A fire robot sprays itself with water drawn from its main pipe. A small solenoid valve hangs under that pipe and needs a connection.

- Datum: the pipe's axis, which runs level.
- The pipe is aluminium, 76 mm outside and 66 mm inside. It may be bored from below.
- The valve has a male G 1/4 thread, 10 mm long, and weighs 260 g. Its body is 28 mm square and reaches 40 mm below its seat.
- The deck lies 112 mm below the axis; keep 10 mm free above it.
- Pressure up to 14 bar; flow about 16 l/min.
- Shaking from tracks on rubble.
- One per robot, 12 a year.

The pipe's wall is only 5 mm, too thin for 10 mm of thread, so the thread gets a boss of its own. I turn it from 6061-T6 bar, which welds to the aluminium pipe.

It is 22 mm across, which leaves 4.4 mm of wall round the G 1/4 thread. Of its 20 mm length, about 6 mm sits in the pipe's bored hole and 14 mm stands out. That gives room for the weld and holds the valve's square body clear of it. The seat lies 52 mm below the axis, so the valve ends at 92 mm, 20 mm above the deck.

Thread and waterway are one straight hole, tapped right through. It is tapped after welding, since the heat would pull a finished thread out of shape. Both ends have 0.5 mm chamfers.

The model, in FreeCAD:

```python
"""Cooling boss. z = 0 is its end inside the pipe, 32 mm below the pipe's axis; z points down, to the valve's seat at z = 20."""

import FreeCAD as App
import Part
from FreeCAD import Vector

G14 = (13.16, 1.337)
COOLING_BOSS = (22, 32, 20)


def tapped_boss(d, length):
    boss = Part.makeCylinder(d / 2, length)
    rims = [e for e in boss.Edges if isinstance(e.Curve, Part.Circle)]
    boss = boss.makeChamfer(0.5, rims)
    bore = Part.makeCylinder(G14[0] / 2, length + 2, Vector(0, 0, -1))
    return boss.cut(bore)


def make_cooling_boss():
    d, _, length = COOLING_BOSS
    return tapped_boss(d, length)


result = make_cooling_boss()
Part.show(result)
```
